This finger presses a vial's neck against an opposite finger. Take the gripper's axis as origin, x forward, y across, and z = 0 at the tool face above. The finger hangs from a jaw whose flat underside is at z = −123 mm, with M3 threads 6 mm deep at x = ±14 and y = −38 and −45.5. The jaw carries it 14.5 mm toward y = 0, where both fingers may just touch. The vial stands upright at x = 66, y = 0; its 22 mm neck is held at z = −192, and its 30 mm cap sits directly above the grip. With the jaw open, 45 mm must be free between the two fingers at the cap. The grip is 30 N, or 45 N at the motor's current limit. Users will want other shapes for other vessels, and 3,000 of this one are made a year.

Since the shape will change with the vessel, I print it in PETG. It lies on its side in the printer, so the beads run along the blade and its bending does not pull the layers apart.

An 8 mm foot takes four M3 screws. From it the blade leans forward to reach the vial, and thins from 12 mm at the root to 7 at the tip. At the root, 45 N on a lever of about 86 mm along the blade gives 3,870 N mm on 33 × 12 mm, or about 5 MPa in bending. The foot bears more, since its screws stand outside the blade, and there bending does pull on the layers: 45 N on a lever of 65 mm gives 2,925 N mm on the 35 × 8 mm left beside the two inner holes, or about 8 MPa. A sound PETG print bears 20 MPa or more across its layers, so the foot holds.

A toe 4 mm thick stands 8 mm out from the blade and goes under the cap. Its 120° notch is 4 mm deep, touches the neck on two flanks and so centres it. With a 22 mm neck in the notch the blade stands 16.7 mm from the vial's axis, and the cap clears it by 1.7 mm. With the jaw open, each blade stands 14.5 + 8 = 22.5 mm from the middle, which leaves the 45 mm needed at the cap. For this the toe meets the blade in a square corner. A slope of 1.5 mm at its root would leave a cap that rests on the toe only 0.2 mm, less than a print holds, and the open fingers 42 mm instead of 45; the grip presses the toe straight into the blade, so the toe can do without it.

CAD program (CadQuery, mm):

```python
"""Left finger."""

from math import radians, tan
import cadquery as cq

CLEAR = {3: 3.4, 4: 4.5, 6: 6.6}
RAIL_Z = -107
CARRIAGE = (20, 28.9, 10)
JAW_T = 6
JAW_Z = RAIL_Z - CARRIAGE[2] - JAW_T
FINGER_Y, FINGER_ROOT, FINGER_T, FOOT_X, FOOT_T, FOOT_END = 22.5, 12, 7, 21, 8, 50
TOE, TOE_T = 8, 4  # square at its root, where the cap needs the room
FINGER_KNEE, FINGER_TIP, FINGER_FRONT, FINGER_BACK = -185, -194, 94, 42
FINGER_SCREWS = [(x, y) for x in (-14, 14) for y in (38, 45.5)]
VIAL_R, NOTCH_PROUD, NOTCH_ANGLE = 11, 4, 120  # a neck of 22 lies on both flanks of each notch, and its cap of 30 stays 1.7 off the blades


def make_right_finger():
    middle, sole = (FINGER_FRONT + FINGER_BACK) / 2 - 2, JAW_Z - FOOT_T
    tip = [(FINGER_BACK, FINGER_KNEE), (FINGER_BACK, FINGER_TIP), (FINGER_FRONT - 5, FINGER_TIP), (FINGER_FRONT, FINGER_KNEE)]
    blade = (
        cq.Workplane("XZ", origin=(0, FINGER_Y, 0))
        .polyline([(FOOT_X, JAW_Z), (-FOOT_X, JAW_Z), (-FOOT_X, sole), *tip])
        .close()
        .extrude(-FINGER_ROOT)
        .edges("|Y")
        .edges("<Z or >X")
        .fillet(2)
    )
    taper = (
        cq.Workplane("YZ")
        .polyline([(FINGER_Y + FINGER_T, FINGER_TIP), (FINGER_Y + FINGER_ROOT, FINGER_TIP), (FINGER_Y + FINGER_ROOT, sole)])
        .close()
        .extrude(FINGER_FRONT, both=True)
    )
    foot = (
        cq.Workplane("YZ")
        .polyline([(FINGER_Y, sole), (FOOT_END - 1, sole), (FOOT_END, sole + 1), (FOOT_END, JAW_Z), (FINGER_Y, JAW_Z)])
        .close()
        .extrude(FOOT_X, both=True)
    )
    toe = cq.Workplane("XY", origin=(FINGER_BACK + 2, FINGER_Y - TOE, FINGER_TIP)).box(
        FINGER_FRONT - FINGER_BACK - 9, TOE, TOE_T, centered=False
    )
    half = (TOE - NOTCH_PROUD) * tan(radians(NOTCH_ANGLE / 2))
    notch = (
        cq.Workplane("XY", origin=(0, 0, FINGER_TIP))
        .polyline([(middle - half, FINGER_Y - TOE), (middle + half, FINGER_Y - TOE), (middle, FINGER_Y - NOTCH_PROUD)])
        .close()
        .extrude(TOE_T)
    )
    vial = (
        cq.Workplane("XZ", origin=(middle, FINGER_Y, FINGER_TIP + 1.5 - VIAL_R))
        .circle(VIAL_R)
        .extrude(2 * FINGER_T, both=True)
    )
    screws = (
        cq.Workplane("XY", origin=(0, 0, JAW_Z))
        .pushPoints(FINGER_SCREWS)
        .circle((CLEAR[3] + 0.1) / 2)
        .extrude(-FOOT_T)
    )
    return blade.cut(taper).union(foot).union(toe).cut(notch).cut(vial).cut(screws)


result = make_right_finger().mirror("XZ")
```
